This part locks the tilt of a cement mixer's drum. It stands upright beside a post, and slides up into a notched disc that turns with the drum. Heights are from the ground.

- Disc: axis at 890 mm. The notch above the part opens at 820 mm and has its floor at 830 mm. It is 13 mm wide at the floor and flares by 5 degrees a side.
- Guides with 13 mm holes at 809 to 814, 700 to 705 and 116 to 120 mm.
- A spring of 14.4 mm inside diameter stands on the middle guide and pushes up a 2.5 mm washer, whose top is at 767.5 mm when locked, with 46 N.
- The lowest guide's underside stops the upward travel.
- A pedal, 6 mm thick with its underside at 134 mm, is welded on, and pulls the part down 14 mm to unlock.
- The drum's torque is up to 125 N·m.
- Rain and cement. 20,000 a year.

Everything lies on one line, so a plain round bar will do: 12 mm, S355, 725 mm long. It has 1 mm of play in the guides, which leaves room for paint and some cement.

The top stands at 829 mm, 1 mm short of the notch's floor. After 14 mm of travel it is at 815 mm, clear of the disc by 5 mm and still in the upper guide. Both ends are chamfered, to find notch and guides.

Two 4 mm cross holes take spring pins. One, at 769.5 mm, rests on the washer; the other, at 114 mm, meets the lowest guide and stops the rise.

Since the notch flares, it bears near the rod's tip, 62 mm from the axis: 125 N·m / 0.062 m is 2,000 N. That bends the rod over the upper guide, and leaves about 20 N·m at the upper pin hole, the weakest section. With 78 mm³ there it is about 260 MPa, under S355's yield.

The model, in CadQuery:

```python
"""Lock rod."""

import cadquery as cq

TILT_Z = 890
DISC_D = 140
NOTCH_DEPTH = 10
ROD_D = 12
ROD_CHAMFER = 1
ROD_PIN = 4
ROD_TAIL = 12
ROD_WASHER_T = 2.5
GUIDE_T = 5
GUIDE_Z = (809, 700, 116)
SPRING_L = 60
ROD_Z = (GUIDE_Z[2] - ROD_TAIL, TILT_Z - DISC_D / 2 + NOTCH_DEPTH - 1)
SPRING_Z = GUIDE_Z[1] + GUIDE_T
ROD_PIN_Z = (SPRING_Z + SPRING_L + ROD_WASHER_T + ROD_PIN / 2, GUIDE_Z[2] - ROD_PIN / 2)


def cross_holes(d, *places):
    """Through holes along y at (x, z), as a tool to cut with."""
    return cq.Workplane("XZ").pushPoints(places).circle(d / 2).extrude(100, both=True)


rod = (
    cq.Workplane("XY", origin=(0, 0, ROD_Z[0]))
    .circle(ROD_D / 2)
    .extrude(ROD_Z[1] - ROD_Z[0])
    .edges("%CIRCLE")
    .chamfer(ROD_CHAMFER)
    .cut(cross_holes(ROD_PIN, *[(0, z) for z in ROD_PIN_Z]))
)

result = rod
```
